An oil-driven piston clamps the underdrive clutch of an automatic transaxle with 13.6 kN at 12.4 bar, moving 1.2 mm rearward. Taking the cylinder's floor as zero, it works in a 135 mm bore with an O-ring at 5.2 mm, and on a 56.9 mm hub post with an O-ring at 17.2 mm; both neighbours hold their own seals. The cylinder's corner has a 1.8 mm radius, and inside 62.5 mm radius its floor drops by 1 mm. In the middle a boss rises under the piston, 73 mm across at its top at 8 mm, then a 67.6 mm snap ring up to 10 mm and the hub's 63.2 mm collar up to 12 mm. The first clutch plate (115 mm bore, 138 mm outside) floats between 8.7 and 9.9 mm. A coil spring, 62 mm inside and 74 mm outside, bears on the piston at 16.5 mm with 930 N. Behind the piston a fixed flange with a 130.4 mm rubber lip, at 6.7 to 8.5 mm, must seal against it to hold balancing oil. The oil is at 130 °C, and 300,000 pistons are made a year.

The seals sit in the neighbours, so the piston needs no grooves and can be a plain revolved shape. I die-cast it in A380 and turn the running faces.

The outer part lies flat on the cylinder floor with a 4 mm web. A rim of 134.8 mm stands up at its edge and meets the plate on a ring from 65.3 to 67.4 mm radius: 13.6 kN over 875 mm² is 16 MPa. The rim's inside is bored to 130 mm for the rubber lip.

Further in, a cone lifts the web to the spring's seat at 16.5 mm. Its rear foot has a 9 mm radius. A short sleeve rises inside the spring, 61.4 mm across at its foot against the coil's 62, and centres it. The whole piston is 19.05 mm tall.

The bore guides it over only 5 mm of the post. The concentric spring should keep it square, but that needs a test.

The part in FreeCAD (millimetres):

```python
"""Underdrive (UD) piston. z runs rearward, and the cylinder's floor lies at z = 39."""

import math

import FreeCAD as App
import Part
from FreeCAD import Vector

PISTON_FIT = 0.1
EDGE = 0.5
DISC_T = 1.8
THIN_T = 1.75
THICK_T = 2.0
UD_DISCS = 4
OD_DISCS = 4
UD_PLAY = 1.2
OD_PLAY = 1.5
MID_T = 6.2
PRESSURE_Z = 84
OD_Z = PRESSURE_Z - OD_PLAY - OD_DISCS * (DISC_T + THICK_T) + THICK_T
MID_Z = OD_Z - MID_T
UD_Z = MID_Z - UD_DISCS * (DISC_T + THIN_T)
POST_R = 28.5
UD_R, UD_SEAT, UD_HEIGHT, BALANCE_R, UD_WEB, COIL_Z = 67.5, 39, 19.05, 65, 4, 55.5
COIL_R = 37
WIRE = 6


def section(*points):
    """A half section for a revolve, from corners (r, z) or (r, z, fillet radius)."""
    corners = [Vector(point[0], 0, point[1]) for point in points]
    edges = []
    last = corners[-1]  # the last corner is sharp
    for i, point in enumerate(points):
        corner = corners[i]
        if len(point) == 3:
            radius = point[2]
            back = (corners[i - 1] - corner).normalize()
            ahead = (corners[(i + 1) % len(corners)] - corner).normalize()
            inward = (back + ahead).normalize()
            half = back.getAngle(ahead) / 2
            setback = radius / math.tan(half)
            start = corner + back * setback
            middle = corner + inward * (radius / math.sin(half) - radius)
            end = corner + ahead * setback
            edges.append(Part.LineSegment(last, start).toShape())
            edges.append(Part.Arc(start, middle, end).toShape())
            last = end
        else:
            edges.append(Part.LineSegment(last, corner).toShape())
            last = corner
    return Part.Face(Part.Wire(edges))


UD_FRONT = [(POST_R, UD_SEAT + UD_HEIGHT), (POST_R, COIL_Z - UD_WEB + 1.5), (POST_R + 2, COIL_Z - UD_WEB), (COIL_R + 1, COIL_Z - UD_WEB, 1.5),
            (COIL_R + 6.5, UD_SEAT), (UD_R - PISTON_FIT, UD_SEAT, 2)]
UD_REAR = [(UD_R - PISTON_FIT, UD_Z - UD_PLAY), (BALANCE_R + 0.3, UD_Z - UD_PLAY), (BALANCE_R, UD_Z - UD_PLAY - EDGE), (BALANCE_R, UD_SEAT + UD_WEB + EDGE),
           (BALANCE_R - 1, UD_SEAT + UD_WEB), (COIL_R + 11.5, UD_SEAT + UD_WEB, 9), (COIL_R + 4.5, COIL_Z, 2), (COIL_R - WIRE - 0.3, COIL_Z, 0.3),
           (COIL_R - WIRE - 0.6, UD_SEAT + UD_HEIGHT)]

piston = section(*UD_FRONT, *UD_REAR).revolve(Vector(0, 0, 0), Vector(0, 0, 1), 360)

result = piston
Part.show(result)
```
